- Ties three bars of a robot's equipment rack together where they meet: a level rail, an upright post and a brace leaning back at 57° to the rail.
- All three are 30 mm wide, slotted, and flush on their outer faces.
- M6 slot nuts wait at four points. From the one where rail and post meet (x forward, z up): rail (0, 0) and (−65, 0); post (0, 51); brace (−63.5, 43.5).
- The brace pushes or pulls with about 200 N when the robot brakes or hits a bump.
- Where it runs along a bar, the part must stay inside the bar's edges, so that it leaves none to catch a sleeve.
- Seen from outside; 80 a year.

The three bars are flush, so a flat plate can join them all. It is laser-cut from 3 mm aluminium 5052-H32.

The shape follows the load: one arm along the rail, one up the post and one up to the brace, making an open U. Each arm is 26 mm wide with round ends, which keeps it 2 mm inside the 30 mm bars' edges wherever it runs along one.

Four 6.6 mm holes take M6 screws. The joint holds by friction: at 3 kN of clamping and a friction of 0.15, one screw resists 450 N, against 200 N from the brace. Two screws on the rail keep the plate from turning.

The part is small enough to tumble, which rounds its edges, and is then powder-coated. Being flat, it can be turned over for the other side of the rack.

CAD program (build123d, mm):

```python
"""Foot plate, drawn flat: x is forward and y is up, both from the robot's origin, so the hole where rail and post meet lies at (-90, 473)."""

import math
from collections import namedtuple
from functools import cache
from build123d import *

CLEAR = {2: 2.4, 2.5: 2.9, 3: 3.4, 4: 4.5, 5: 5.5, 6: 6.6, 8: 9, 10: 11}
HULL_REAR = -375
HULL_TOP = 453
DECK_T = 5
DECK_Z = HULL_TOP + DECK_T
PROFILE = 30
RAIL_Z = DECK_Z + PROFILE / 2
RAIL_TOP = DECK_Z + PROFILE
RACK_RAIL_L = 300
SHORT_POST_X = HULL_REAR + RACK_RAIL_L - PROFILE / 2
BRACE_X, BRACE_ANGLE, BRACE_NUTS = -135, 57, (34, 52)
PLATE_T = 3
Drilling = namedtuple("Drilling", "at along d depth tap tap_depth sink ream flat fine", defaults=(0, 0, 0, False, False, 0))
DOWN = (0, 0, -1)


def polar(r, angle):
    return r * math.cos(math.radians(angle)), r * math.sin(math.radians(angle))


def plain(at, along, d, through, sink=0):
    return Drilling(tuple(at), tuple(along), d, through + 0.5, sink=sink)


def drill_shape(hole):
    r, cone = hole.d / 2, 0 if hole.flat else 0.3 * hole.d
    mouth = hole.sink / 2 + 0.2 if hole.sink else max(hole.tap, hole.d) / 2
    steps = [(r, hole.sink / 2 - r)] if hole.sink else [(mouth, hole.tap_depth), (r, hole.tap_depth)] if hole.tap else []
    points = [(0, -0.2), (mouth, -0.2), *steps, (r, hole.depth), (0, hole.depth + cone)]
    return Plane(hole.at, z_dir=hole.along).location * Rot(0, 0, 37) * Solid.revolve(Face(Wire.make_polygon([(a, 0, b) for a, b in points])), 360, Axis.Z)


def drill(holes):
    """Drills, counterbores and taps the piece that is being built."""
    for kind in ([h for h in holes if h.flat], [h for h in holes if not h.flat]):
        if kind:
            add([drill_shape(h) for h in kind], mode=Mode.SUBTRACT)


def through_plate(points, d, t):
    return [plain((x, y, t), DOWN, d, t) for x, y in points]


def on_brace(distance):
    dx, dz = polar(distance, 180 - BRACE_ANGLE)
    return BRACE_X + dx, RAIL_TOP + dz


FOOT_PLATE_SCREWS = [(BRACE_X - 20, RAIL_Z), (SHORT_POST_X, RAIL_Z), (SHORT_POST_X, RAIL_TOP + 36), on_brace(BRACE_NUTS[0])]


@cache
def make_foot_plate():
    a, b, c, d = FOOT_PLATE_SCREWS
    with BuildPart() as plate:
        with BuildSketch() as sketch:
            for start, end in ((a, b), (b, c), (a, d)):
                SlotCenterPoint((Vector(start) + Vector(end)) / 2, end, PROFILE - 4)
        extrude(amount=PLATE_T)
        drill(through_plate(FOOT_PLATE_SCREWS, CLEAR[6], PLATE_T))
    return plate.part


result = make_foot_plate()
```
